A steering spindle runs in two deep-groove ball bearings, 25 x 47 x 12 mm. A locknut on the spindle clamps the inner rings together with about 5 kN, and this part stands between them. The clamp must not load the balls.

Interfaces:
- The spindle is 24.99 mm across between the bearings.
- The outer rings sit against two shoulders in an aluminium housing, 58 mm apart face to face. The housing's bore between them is 42 mm.
- The inner rings' faces end at a diameter of 32 mm.
- The unit works outdoors, in frost and summer sun, behind a seal.
- 240 a year.

What matters here is length. If the part is shorter than the distance between the shoulders, the nut draws the inner rings together and squeezes the balls. The clamp itself shortens it: 5 kN on a section of 208 mm², 58 mm long and with a modulus of 69 GPa, takes 0.02 mm. So I face it 0.02 to 0.07 mm longer than the 58 mm measured on its own housing. Clamped, it is then 0 to 0.05 mm over, and the bearings' own play takes up the rest.

It is 6061 aluminium, like the housing, so both grow alike. A plain steel sleeve would come out about 0.026 mm different over 40 K, half the tolerance.

The outside is 30 mm, inside the 32 mm of the rings' faces, so it touches nothing that stands still. The bore of 25.2 mm slides over the spindle with 0.2 mm to spare. Inside the chamfers the end faces keep 156 mm², but the rings' bore corners are rounded by 0.6 to 1 mm, so at worst they touch only from 27 mm outward. That leaves 106 mm², and 5 kN presses it with 47 MPa, far below the 240 MPa at which 6061-T6 yields. It is turned and bored in one set-up, with 0.3 mm chamfers at all four edges.

CAD program (OpenSCAD, mm):

```openscad
// Bearing sleeve.
// Between the inner rings, so that the locknut clamps a solid stack and not the balls.
// Of the housing's metal, and faced 0.02 to 0.07 longer than its shoulders stand apart,
// as the clamp shortens it by 0.02.

$fn = 96;

STEER_BEARING = [25, 47, 12];  // 6005
STEER_BEARING_Z = [218, 288];
STEER_SLEEVE = [25.2, 30, STEER_BEARING_Z[0] + STEER_BEARING[2], STEER_BEARING_Z[1]];  // bore, outside, from, to
chamfer = 0.3;

// A ring about Z from z0 to z1, with all four edges chamfered by c.
module chamfered_ring(inner, outer, z0, z1, c) {
    r0 = inner / 2;
    r1 = outer / 2;
    rotate_extrude()
        polygon([
            [r0 + c, z0], [r1 - c, z0],
            [r1, z0 + c], [r1, z1 - c],
            [r1 - c, z1], [r0 + c, z1],
            [r0, z1 - c], [r0, z0 + c]
        ]);
}

module bearing_sleeve() {
    chamfered_ring(STEER_SLEEVE[0], STEER_SLEEVE[1], STEER_SLEEVE[2], STEER_SLEEVE[3], chamfer);
}

bearing_sleeve();
```
